Two of these locate each finger on its jaw in a robot gripper, so that fingers can be changed without setting them again; with eight in a gripper, 3,200 are needed a year. Each sits across the joint in two facing 7 H7 seats, both 2 mm deep from the joint face with a 0.3 mm chamfer at the mouth, and an M5 screw passes through its middle. The screws clamp the faces together, and a sideways load of up to 600 N on the finger may fall on one sleeve.

Locating round the screw needs no extra holes in a narrow jaw, so the piece is a short ring. It is turned from 100Cr6 bar, hardened, and ground outside to 6.98 mm, which slips into a 7 H7 seat with little play and survives many finger changes.

The length is 3.8 mm. The two seats together are 4 mm deep, so the sleeve can never hold the clamped faces apart. The 5.3 mm bore clears the M5 screw and leaves a wall of 0.84 mm. That is 16.2 mm² of steel, and 600 N / 16.2 mm² makes only 37 MPa in shear. Both outer edges have a 0.3 mm chamfer to lead the sleeve in, and either end can go first.

CAD program (OpenSCAD, mm):

```openscad
// Centring sleeve.

$fn = 96;

EDGE = 0.3;
SLEEVE_D = 7;
SLEEVE_BORE = 5.3;
SLEEVE_L = 3.8;
SLEEVE_PLAY = 0.02;

eps = 0.01;

module sleeve() {
    r = (SLEEVE_D - SLEEVE_PLAY) / 2;

    difference() {
        rotate_extrude()
            polygon([
                [0, 0],
                [r - EDGE, 0],
                [r, EDGE],
                [r, SLEEVE_L - EDGE],
                [r - EDGE, SLEEVE_L],
                [0, SLEEVE_L]
            ]);
        translate([0, 0, -eps])
            cylinder(d = SLEEVE_BORE, h = SLEEVE_L + 2 * eps);
    }
}

sleeve();
```
